- Needed: 4,000 a year of a clear, removable cap over the position display of a valve drive. It must keep out water at 1 m depth (IP67) and take knocks.
- Datum: the flat top of its seat in an aluminium housing, heights up.
- Seat: M36 × 1.5 thread down to −6.7 mm, then a 34.5 mm bore to a ledge at −9.2 mm. At the top is a recess 40 mm across and 1.15 mm deep, with a 36 × 1.5 mm O-ring.
- Under the cap stands a loose windowed shell, 30.6 mm across at the ledge and narrowing by 1° a side, its top at 19.7 mm with a 4 mm edge radius. Its foot is 34 mm across and ends at −8.0 mm. The cap must keep it down.
- A hexagon for a hand spanner stands 41.9 mm from the cap's axis, at 3 to 8 mm. The cap should block little of its swing.
- Height limit: 46 mm.

Clear and hard to break points to polycarbonate, injection moulded. The ridges of the outside thread would catch in a tool that only opens along the axis, so the tool has splits that open sideways there.

The flange is 42 mm across and 2 mm thick. It covers the 40 mm recess and squeezes the O-ring by (1.5 − 1.15) / 1.5 = 23%. Water at 1 m pushes on it with only 0.01 MPa × 1,257 mm² = 13 N.

The thread is 6 mm long. Below it a plain sleeve reaches to 0.2 mm above the shell's foot. That keeps the shell down, yet the flange seats first; a longer sleeve could land on the foot and hold the seal open.

Inside, the dome follows the shell with 0.6 mm at the sides and 0.3 mm at the top. Walls are 2.2 mm at the sides and 2 mm in the roof, with edge radii of 6 mm outside and 4 mm inside to keep the corner even.

This holds the body to 36 mm, which still blocks at least 2 × asin(18 / 41.9) = 51° of the spanner's swing.

CAD program (build123d, mm):

```python
"""Dome. Heights count from the drive's mounting face; the seat's flat top, the brief's datum, is at 123."""

from math import cos, radians, sin, tan
from build123d import *

CUT = Mode.SUBTRACT
END_PLAY = 0.2
COLLAR_R = 21
COLLAR_TOP = 123
DOME_D = 36
DOME_PITCH = 1.5
DOME_H = 22
DOME_WALL = 2
LEDGE_Z = 113.8
SHELL_FOOT = (34, 1.2)


def polar(r, angle, at=(0, 0)):
    return at[0] + r * cos(radians(angle)), at[1] + r * sin(radians(angle))


def slope(angle):
    return tan(radians(angle))


def upright(at=(0, 0), angle=0, z=0):
    return Plane((*at, z), x_dir=polar(1, angle), z_dir=polar(1, angle - 90))


def rod(d, z0, z1, *places, mode=Mode.ADD, draft=0):
    """A cylinder along z at each place; with draft, d holds at z1 and grows toward z0."""
    ends = [d / 2 + abs(z1 - z0) * slope(draft), d / 2][::1 if z1 > z0 else -1]
    with Locations(*[(*p, (z0 + z1) / 2) for p in places or [(0, 0)]]):
        Cone(*ends, abs(z1 - z0), mode=mode) if draft else Cylinder(d / 2, abs(z1 - z0), mode=mode)


def spin(points, at=(0, 0), mode=Mode.ADD, rounds=()):
    """Revolves an outline of (r, z) about an upright axis; rounds: (corner's number, radius)."""
    with BuildSketch(upright(at)) as outline:
        Polygon(*points, align=None)
        for corner, radius in rounds:
            fillet(outline.vertices().sort_by_distance((*points[corner], 0))[0], radius)
    revolve(outline.sketch, Axis((*at, 0), (0, 0, 1)), mode=mode)


DOME_TAP = COLLAR_TOP - LEDGE_Z - 2.5


def cup(d, z0, z1, edge, mode=Mode.ADD):
    """A solid thimble with 1 degree of draft, d across at its foot."""
    spin([(0, z0), (d / 2, z0), (d / 2 - (z1 - z0) * slope(1), z1), (0, z1)], mode=mode, rounds=[(2, edge)])


DOME_Z, DOME_THREAD_Z = LEDGE_Z + SHELL_FOOT[1] + END_PLAY, COLLAR_TOP - DOME_TAP + 0.7


def dome_room():
    with BuildPart() as room:
        cup(DOME_D - 2 * DOME_WALL - 0.2, DOME_Z, COLLAR_TOP + DOME_H - DOME_WALL, 4)
    return room.part


room = dome_room()
with BuildPart() as dome:
    cup(DOME_D, COLLAR_TOP, COLLAR_TOP + DOME_H, 6)
    rod(2 * COLLAR_R, COLLAR_TOP, COLLAR_TOP + DOME_WALL)
    rod(DOME_D, DOME_THREAD_Z, COLLAR_TOP)  # M36 x 1.5
    rod(DOME_D - DOME_PITCH - 0.3, DOME_Z, DOME_THREAD_Z)
    add(room, mode=CUT)

result = dome.part
```
